- Holds a boat's main battery switch upright above the deck, where a wet hand can find and turn it.
- Datum: the switch's axis, on the deck's top face; x to port, y aft.
- Deck: M3 flat-head screws come up through it at (-14, -15) and (0, 17) mm.
- Switch: flange 22 x 22 mm, with holes for 2.2 mm screws at (-8.2, 8.2) and (8.2, -8.2). Below the flange, a round body 15 mm in diameter and 24 mm long, then terminals 3 mm long.
- Three wires of 2.4 mm leave the terminals downward: two go out to starboard, one to port, close to the deck.
- Rain and spray; water that gets in must drain away from the terminals.
- Yearly need: one.

The switch body has to hang in something hollow with a way out for stiff wires. I make a tower 22 mm square, to match the flange, with a 15.4 mm bore right through. At 44 mm high it leaves 17 mm under the terminals for the wires to turn.

They leave through a tunnel 11 mm wide that crosses the tower from side to side, 2 mm above the deck. Its roof slopes at 45° to a peak, so the piece prints standing on its foot without support. Water runs out by the same way; at most 2 mm stays in the bore, 15 mm below the terminals.

A 4 mm foot follows the two deck screws with 6.5 mm round each screw's centre, enough for a nut on top. The flange's screws cut their own thread in 1.9 mm pilots, 8.5 mm deep, in two corners where the wall is thickest. PETG stands water and takes such screws without splitting.

The model, in CadQuery:

```python
"""Switch stand."""

import cadquery as cq

M3_HOLE = 3.4
PETG_PILOT = 1.9
FOOT = 4  # flanges that are bolted to the deck
PLAY = 0.2  # a side, round the switch's body
STAND_W = 22
STAND_H = 44
STAND_BOLTS = [(-14, -15), (0, 17)]
SWITCH_D = 15
SWITCH_SCREWS = [(-8.2, 8.2), (8.2, -8.2)]

foot = (
    cq.Workplane("XY")
    .polyline([(0, 0), *reversed(STAND_BOLTS)])
    .close()
    .offset2D(6.5)
    .extrude(FOOT)
)
post = (
    cq.Workplane("XY")
    .rect(STAND_W, STAND_W)
    .extrude(STAND_H)
    .edges("|Z")
    .fillet(3)
)
# the way through for the wires
wires = (
    cq.Workplane("YZ")
    .polyline([(-5.5, 2), (5.5, 2), (5.5, 13), (0, 18.5), (-5.5, 13)])
    .close()
    .extrude(STAND_W, both=True)
)

stand = (
    post.union(foot)
    .faces(">Z")
    .workplane(origin=(0, 0, STAND_H))
    .hole(SWITCH_D + 2 * PLAY)
    .pushPoints(STAND_BOLTS)
    .hole(M3_HOLE)
    .pushPoints(SWITCH_SCREWS)
    .hole(PETG_PILOT, 8.5)
    .cut(wires)
)

result = stand
```
